Hold a toy's sprung tail down while the toy is a car, and let it go when the toy opens. Sizes in mm from the catch's pivot: x to the tail, z up.

- Pivot: a 2.0 pin, fixed in a boss 4.6 to the left and a rib 6.4 to the right of the middle.
- Return spring: on the pin at the right, 3.6 across. Its leg rises 8 at x 1.8 and gives about 3 N mm.
- Tail tip: held down, its step lies at x 7.7 to 9.6 and falls from z 19.7 to 18.8. The tail must click in when pressed from above.
- Release: as the toy opens, the frame's end comes up under the floor to z −21 and must push the catch off the tail within 8° of swing. Its rear face then stands at x 0.0, and leans to x −0.6 at z −24.4.
- Openings: in the floor 4.4 wide, x −2.8 to 1.9, z −21 to −19.6; in the deck 4.4 wide, x −0.2 to 7.0, z 14.4 to 15.6.
- A child may pull the held tail up with 15 N.

Quantity: 200,000 a year.

The job is a two-ended lever: a hook above the pin and a foot below it. Its side view holds nearly all the shape, so it is a flat ABS injection moulding, 3.8 mm thick and parted along its middle.

The hook laps the tail's step by about 1.6 mm. Over 8° its edge moves 21.65 × sin 8° = 3.0 mm, so the tail is freed. While it holds, its face slopes down by about 28° toward its point, so a pull on the tail draws the catch in. The top slopes too, which lets the tail push it aside on the way down.

The narrowest section above the pin, under the hook, is 1.7 × 3.8 mm. With 15 N acting 2.7 mm off its centre, it sees about 25 MPa.

The foot reaches 25 mm below the pin, 4 mm past the frame's highest position, where the frame can push it. A hub on the left sets the side play, and a lug on the right takes the spring's leg.

The part in build123d (millimetres):

```python
"""Tail catch, drawn about its pivot: x to the tail, y up, z to the left.
It is drawn let go; to hold the tail, its hook swings 8 degrees toward +x."""

import math
from build123d import *

DRAFT = 1
PIN_FREE = 2.2
CATCH_RIB_Y = (6.2, 7.8)
CATCH_BOSS_Y = 4.6
CATCH = [(-0.55, -24.4), (0, -25), (1.5, -25), (1.6, -4), (3, -1.5), (3, 2), (3.8, 21.65), (6.5, 20.65), (4.2, 23.5), (2.2, 22.4), (1.4, 16), (-2.6, 2), (-3, -1.5), (-0.9, -6), (0.2, -19), (0.2, -22.6)]  # side view: x, and height above the pivot
CATCH_T = 3.8
SMALL_WIRE = 0.4
SMALL_R = 1.6


def box(x0, x1, y0, y1):
    return [(x0, y0), (x1, y0), (x1, y1), (x0, y1)]


def grown(outline, by):
    """The outline with every side moved outward."""
    points = [Vector(*p[:2]) for p in outline]
    sense = math.copysign(1, sum(a.cross(b).Z for a, b in zip(points, points[1:] + points[:1])))
    ways = [(b - a).cross(Vector(0, 0, sense)).normalized() for a, b in zip(points, points[1:] + points[:1])]
    return [tuple(p + (m + n) * (by / (1 + m.dot(n))))[:2] for p, m, n in zip(points, ways[-1:] + ways, ways)]


def pad(outline, z0, z1, draft=DRAFT, r=0):
    """A prism along z that has the outline at z0 and narrows toward z1; r rounds its corners."""
    with BuildPart() as part:
        for z, by in ((z0, 0), (z1, -abs(z1 - z0) * math.tan(math.radians(draft)))):
            with BuildSketch(Plane.XY.offset(z)) as section:
                add(Face(Wire.make_polygon(grown(outline, by))))
                if r:
                    fillet(section.vertices(), r)
        loft(ruled=True)
    return part.part.solid()


def peg(at, d, z0, z1, draft=DRAFT):
    """A round boss or hole along z, d across at z0, that narrows toward z1."""
    place, height = Plane((*at, z0), z_dir=(0, 0, z1 - z0)), abs(z1 - z0)
    return Solid.make_cone(d / 2, d / 2 - height * math.tan(math.radians(draft)), height, place) if draft else Solid.make_cylinder(d / 2, height, place)


with BuildPart() as part:
    add([pad(CATCH, 0, side * CATCH_T / 2, r=0.2) for side in (1, -1)])
    add(peg((0, 0), 4.6, 0, CATCH_BOSS_Y - 0.2))  # spacing hub
    add(pad(box(SMALL_R + SMALL_WIRE / 2 - 0.05, 3.1, 5, 8), 0, 0.3 - CATCH_RIB_Y[0]))  # takes the spring's leg
    add(peg((0, 0), PIN_FREE, -9, 9, 0), mode=Mode.SUBTRACT)

result = part.part
```
